- Inner end of a drone's folding arm: it holds the arm tube, swings on a hinge and is drawn shut by a lock bolt.
- Datum: x from the hub's centre along the arm, y across, z from the arm's axis.
- Fixed fork: flat face at x = 313. A vertical 10 mm hinge pin stands at (323, 31), in lugs of radius 9 above and below z = ±15.1.
- Lock: an eye bolt, 9 mm thick with an 8 mm eye, at (323, −31). It pulls 3 kN toward the hub.
- Arm tube: 50 mm, starting at x = 336. Its inner sleeve has a 36 mm nose that reaches in to x = 314. Cables pass through. Two M5 screws at x = 349, one from above and one from below, go into threads in the sleeve and hold both.
- Hub plates 76 mm apart lie above and below.
- Fold: 125°, with a stop. A 4 mm hole in the lower plate at (345.2, 42.9), 25.2 mm from the hinge, can hold the arm there.
- The rotors lift 480 N at x = 1,000, and this must not open the joint.
- 400 a year, outdoors.

The joint has to stay shut under 480 x 0.687 = 330 N m. A full face would touch wherever it happened to be high, so I relieve it by 0.5 mm and leave two 10 x 10 mm pads, at top and bottom, 16 mm from the hinge. The bolt's 3 kN at 62 mm presses them with 11.6 kN, 5.8 kN each. The lift shifts 330 / 0.065 = 5.1 kN, so neither pad lifts.

The hinge then holds 8.6 kN. Its knuckle is 28 mm high, with 3 mm of wall on the outer side of the bushes and about 7 mm toward the sleeve's bore. Counted as 3 mm on both sides, that is about 51 MPa, and more at the bore's edge. With a load that comes and goes, I choose 7075.

The block is 75 mm high, to swing between the plates. Tube and sleeve seats are milled in one set-up, so they line up; the tube sits 32 mm deep. A bevel meets the fork's lugs at 125°, and a threaded hole underneath takes a ball plunger.

The model, in CadQuery:

```python
"""Arm socket."""

from math import cos, radians, sin, sqrt, tan
import cadquery as cq

DOWN = (0, 0, -1)
RIGHT = (1, 0, 0)
BOTH = (1, -1)
CLEAR = {3: 3.4, 4: 4.5, 5: 5.5, 6: 6.6}
LEAD = 0.5  # lead-in chamfer of the hinge's and the lock's bores
BOND = 0.1  # play of a bonded seat, on the diameter
HUB_H = 76
LUG_W = 40
BLOCK_HALF = 40
FORK_X1 = 313
HINGE_X, HINGE_Y, KNUCKLE_R = 323, 31, 9
FOLD = 125
BAR_HALF = 15
SOCKET_X1, COLLAR_X1, COLLAR_D, WEB_HALF, SOCKET_HALF_H = 362, 368, 64, 20, HUB_H / 2 - 0.5
SOCKET_X0 = 2 * HINGE_X - FORK_X1
BUSH_D = 12
BUSH_FLANGE_T = 1
EYE_D = 8
EYE_T = 9
EYE_PLAY = 0.25
PAD, PAD_RELIEF = 10, 0.5
DETENT_AT = (320, 6)
TUBE_D = 50
TUBE_X0 = 336
SLEEVE_NOSE_D = 36
TUBE_SCREW_X = 349
TUBE_SCREW_SINK = 6


def facing(point, way):
    return cq.Workplane(cq.Plane(origin=point, normal=way))


BEVEL_Y = HINGE_Y + ((SOCKET_X0 - HINGE_X) * sin(radians(FOLD)) - KNUCKLE_R) / -cos(radians(FOLD))
BEVEL_RUN = KNUCKLE_R / tan(radians(180 - FOLD) / 2)
KNUCKLE_HALF = BAR_HALF - BUSH_FLANGE_T

socket = (
    cq.Workplane("XY")
    .polyline([(SOCKET_X1, -BLOCK_HALF), (SOCKET_X1, BLOCK_HALF), (HINGE_X + BEVEL_RUN, BLOCK_HALF), (SOCKET_X0, BEVEL_Y), (SOCKET_X0, WEB_HALF),
               (FORK_X1, WEB_HALF), (FORK_X1, -WEB_HALF), (SOCKET_X0, -WEB_HALF), (SOCKET_X0, -BLOCK_HALF)])
    .close()
    .extrude(SOCKET_HALF_H, both=True)
    .edges(cq.selectors.BoxSelector((SOCKET_X0 - 1, -WEB_HALF - 1, -1), (SOCKET_X0 + 1, WEB_HALF + 1, 1)))
    .fillet(5.5)
)

# the face is relieved round its two pads
pads = (
    cq.Workplane("YZ", origin=(FORK_X1, 0, 0))
    .pushPoints([(WEB_HALF - PAD / 2, s * (SOCKET_HALF_H - PAD / 2)) for s in BOTH])
    .rect(PAD, PAD)
    .extrude(PAD_RELIEF)
)
relief = (
    cq.Workplane("YZ", origin=(FORK_X1, 0, 0))
    .rect(2 * WEB_HALF, 2 * SOCKET_HALF_H)
    .extrude(PAD_RELIEF)
    .cut(pads)
)
socket = socket.cut(relief)

for side, half in ((1, KNUCKLE_HALF), (-1, BAR_HALF)):  # the hinge's knuckle and the lock's ear
    knuckle = (
        cq.Workplane("XY")
        .moveTo(HINGE_X - KNUCKLE_R, side * WEB_HALF)
        .lineTo(HINGE_X - KNUCKLE_R, side * HINGE_Y)
        .threePointArc(
            (HINGE_X - KNUCKLE_R * sqrt(0.5), side * (HINGE_Y + KNUCKLE_R * sqrt(0.5))),
            (HINGE_X, side * BLOCK_HALF),
        )
        .lineTo(SOCKET_X1, side * BLOCK_HALF)
        .lineTo(SOCKET_X1, side * WEB_HALF)
        .close()
        .extrude(half, both=True)
    )
    socket = socket.union(knuckle)

lug = (
    cq.Workplane("YZ", origin=(SOCKET_X1, 0, 0))
    .center(0, SOCKET_HALF_H / 2)
    .rect(LUG_W, SOCKET_HALF_H)
    .extrude(COLLAR_X1 - SOCKET_X1)
)
LUG_Z = sqrt(COLLAR_D ** 2 - LUG_W ** 2) / 2
collar = (
    cq.Workplane("YZ", origin=(SOCKET_X1, 0, 0))
    .circle(COLLAR_D / 2)
    .extrude(COLLAR_X1 - SOCKET_X1)
    .union(lug)
    .edges(cq.selectors.BoxSelector((SOCKET_X1 + 1, -LUG_W / 2 - 1, LUG_Z - 1), (COLLAR_X1 - 1, LUG_W / 2 + 1, LUG_Z + 1)))
    .fillet(7)
)
socket = socket.union(collar)

# for the lock bolt's eye
eye = (
    cq.Workplane("YZ", origin=(FORK_X1, 0, 0))
    .center(-(BLOCK_HALF + 10 + WEB_HALF) / 2, 0)
    .rect(BLOCK_HALF + 10 - WEB_HALF, EYE_T + 2 * EYE_PLAY)
    .extrude(SOCKET_X0 - FORK_X1)
    .edges("|X")
    .fillet(3.5)
)
socket = socket.cut(eye)

socket = (
    socket.copyWorkplane(facing((COLLAR_X1, 0, 0), RIGHT))
    .cskHole(TUBE_D + BOND, TUBE_D + BOND + 2, 90, COLLAR_X1 - TUBE_X0)
    .copyWorkplane(facing((COLLAR_X1, 0, 0), RIGHT))
    .hole(SLEEVE_NOSE_D + BOND, COLLAR_X1 - FORK_X1)
)
for s in BOTH:
    socket = (
        socket.copyWorkplane(facing((HINGE_X, HINGE_Y, s * KNUCKLE_HALF), (0, 0, s)))
        .cskHole(BUSH_D, BUSH_D + 2 * LEAD, 90, KNUCKLE_HALF)
        .copyWorkplane(facing((HINGE_X, -HINGE_Y, s * BAR_HALF), (0, 0, s)))
        .cskHole(EYE_D, EYE_D + 2 * LEAD, 90, BAR_HALF)
        .copyWorkplane(facing((TUBE_SCREW_X, 0, s * SOCKET_HALF_H), (0, 0, s)))
        .cboreHole(CLEAR[5], 10, TUBE_SCREW_SINK, SOCKET_HALF_H - WEB_HALF)
    )
socket = socket.copyWorkplane(facing((*DETENT_AT, -SOCKET_HALF_H), DOWN)).hole(8, SOCKET_HALF_H)

result = socket
```
